The still end of a roller's torsion spring has to be tied to a fixed 6 mm shaft, which has a 2 mm cross hole for a spring pin, 10 mm long. Measured from that hole towards the spring, the centre of the spring's end hook lies at 8 mm, and a 17 mm core that carries the other coils ends between 19 and 24 mm. The spring is 1.3 mm wire on a 10 mm mean radius, its bore closes to 18.6 mm, and its hook has a 2.6 mm radius. The greatest torque is 270 N mm. Round all this turns a tube with inner ribs on a 28 mm circle; the part should also keep the shaft central in it. It may see 60 °C, and we'll use 20,000 a year.

The hook pulls with 270/10 = 27 N. It passes through a curved window in a 2 mm disc and is turned round the window's straight edge, so it needs no fastener.

The disc is 27.2 mm across. That leaves 0.4 mm all round inside the ribs, enough for the tube to turn freely while the disc supports the shaft. On the spring's side a hollow spigot, 17 mm across and 10 mm long, carries the last coils up to where the core takes over.

On the other side a 10.5 mm hub takes the cross pin, 9 mm from the disc's spring-side face. Each end of the pin bears with about 33 N on 3.7 mm², or 9 MPa. I mould it in acetal, which slides well on the tube's ribs, and drill the cross hole afterwards, since it lies across the mould's pull.

The model, in CadQuery:

```python
"""Spring anchor; z = 0 is the disc's spring-side face, the spring lies towards -z and the cross hole is at z = 9."""

from math import sqrt
import cadquery as cq

DRAFT, ROOT_R = 0.6, 0.6
WALL = 1.6  # of the mouldings
SLACK = 0.5  # where a moulding meets an extruded, drawn or hammered face
TUBE_D = 32
TUBE_WALL = 1
TUBE_BORE = TUBE_D - 2 * TUBE_WALL
KEY_H = 1
WEB = 2
SHAFT_D = 6
HUB_D = 10
WIRE = 1.3
COIL_R = 10
EYE_R = 2.6
SPIGOT_D, SPIGOT_L = 17, 10
CROSS_PIN_D, CROSS_PIN_AT = 2, 9
POLE_D = 16


def post(d, start, end):
    """A drafted boss or core along z, of diameter d at its start."""
    plane = cq.Plane(origin=(0, 0, start), xDir=(1, 0, 0), normal=(0, 0, end - start))
    return cq.Workplane(plane).circle(d / 2).extrude(abs(end - start), taper=DRAFT)


def round_roots(body, z, within):
    """Rounds the roots of the bosses and cups that stand about one axis at height z."""
    return (
        body.edges("%CIRCLE")
        .filter(lambda e: abs(e.Center().z - z) < 1e-4 and e.radius() < within)
        .fillet(ROOT_R)
    )


def hook_window():
    """The window for one of the spring's hooks; the hook bears on its straight edge."""
    edge = sqrt((EYE_R - WIRE / 2) ** 2 - (WEB / 2) ** 2)
    sector = (
        cq.Workplane("XY")
        .polyline([(0, edge), (14, edge), (14, 18)])
        .close()
        .extrude(WEB / 2 + ROOT_R, both=True)
    )
    return (
        cq.Workplane("XY")
        .circle(COIL_R + 1.45)
        .circle(COIL_R - 0.85)
        .extrude(WEB / 2 + ROOT_R, both=True)
        .intersect(sector)
    )


def anchor_moulding():
    anchor = (
        post(TUBE_BORE - 2 * KEY_H - 0.8, 0, WEB)  # this disc centres the shaft between the tube's ribs
        .union(post(SPIGOT_D, 0, -SPIGOT_L))
        .cut(post(SPIGOT_D - 2 * WALL, -SPIGOT_L, 0))
        .union(post(HUB_D + 0.5, WEB, CROSS_PIN_AT + 4))
    )
    anchor = round_roots(anchor, WEB, COIL_R)
    anchor = round_roots(anchor, 0, COIL_R)
    return (
        anchor
        .cut(post(SHAFT_D + SLACK, 0, CROSS_PIN_AT + 4))
        .cut(hook_window().translate((0, 0, WEB / 2)))
    )


cross_pin = (
    cq.Workplane("XZ", origin=(0, 0, CROSS_PIN_AT))
    .circle(CROSS_PIN_D / 2)
    .extrude((POLE_D + 1) / 2, both=True)
)

result = anchor_moulding().cut(cross_pin)
```
